On a hand-worked folding machine for painted sheet, this part is the face with which the swinging beam pushes the sheet up round the bend, outdoors, with up to 5 N per mm of length and without marking the paint. Its seat on the beam is 3,200 mm long and 29 mm wide, and rises forwards at 30 degrees from a rear edge 17.8 mm below the sheet; a keyhole groove in the seat has a 2.2 mm mouth and a 4.2 mm round bottom, centred 21.3 mm from that edge and 3.6 mm deep, and a screw at each end pushes whatever lies in it against its rear wall. The part must slide out endwise for replacement and stay below the sheet at rest; 2,000 are needed a year.

The face has to be softer than paint and still stand rubbing, so I choose TPU. The section is constant, so it is extruded and only cut to length, at 3,280 mm, with 40 mm beyond the seat at each end.

The strip is 31 mm wide and 3 mm thick. With its front corners rounded to 1.4 mm, its highest point lies 0.2 mm below the sheet. At 4 mm thick it would stand 0.65 mm above and catch the sheet as it slides in.

A 3.6 mm bead on a 1.6 mm neck holds it. That leaves 0.6 mm of play in the groove, so a strip over 3 m long still slides in by hand. The bead is centred 21.0 mm from the rear edge, not 21.3, so its back already lies on the groove's rear wall and the end screws nip it without shifting the strip.

The model, in build123d:

```python
"""Contact strip. The soft face that meets the sheet, so that its paint stays whole.

The origin is at mid-length, level with the sheet's underside and 6.2 mm behind the seat's rear edge; x runs along the strip, y backwards and z up.
"""

from math import atan2, cos, degrees, radians, sin
from build123d import *

LENGTH = 3200
STRIP_SEAT = (-6.2, -17.8)
STRIP_SLOPE = 150
STRIP_WIDTH, STRIP_THICK, STRIP_PROUD = 31, 3, 40
BEAD_AT, BEAD_DEPTH = 21, 3.6
BEAD_D = 3.6
BEAD_NECK = 1.6


def step(start, angle, along, aside=0):
    """The point that lies so far along a slanted line, and so far to its left."""
    c, s = cos(radians(angle)), sin(radians(angle))
    return start[0] + along * c - aside * s, start[1] + along * s + aside * c


def on_seat(along, above=0):
    return step(STRIP_SEAT, STRIP_SLOPE, along, -above)


def outline(*corners):
    """A polygon whose corners with a third number are rounded to that radius."""
    with BuildSketch() as sketch:
        Polygon(*[corner[:2] for corner in corners], align=None)
        for u, v, *radius in corners:
            if radius:
                fillet(sketch.vertices().sort_by_distance((u, v, 0))[0], radius[0])
    return sketch.sketch


def bar_between(a, b, width):
    way = degrees(atan2(b[1] - a[1], b[0] - a[0]))
    return outline(step(a, way, 0, -width / 2), step(b, way, 0, -width / 2), step(b, way, 0, width / 2), step(a, way, 0, width / 2))


def keyhole(play=0):
    """The strip's bead, or its groove, against whose rear wall the set screws press it."""
    mouth, centre = (on_seat(BEAD_AT + play / 2, above) for above in (1, -BEAD_DEPTH))
    with BuildSketch() as sketch:
        add(bar_between(mouth, centre, BEAD_NECK + play))
        with Locations(centre):
            Circle((BEAD_D + play) / 2)
    return sketch.sketch


def strip_section():
    with BuildSketch() as section:
        add(outline(on_seat(0), (*on_seat(0, STRIP_THICK), 0.5), (*on_seat(STRIP_WIDTH, STRIP_THICK), 1.4), (*on_seat(STRIP_WIDTH), 1.4)))
        add(keyhole())
    return section.sketch


with BuildPart() as strip:
    extrude(Plane.YZ * strip_section(), LENGTH / 2 + STRIP_PROUD, both=True)

result = strip.part
```
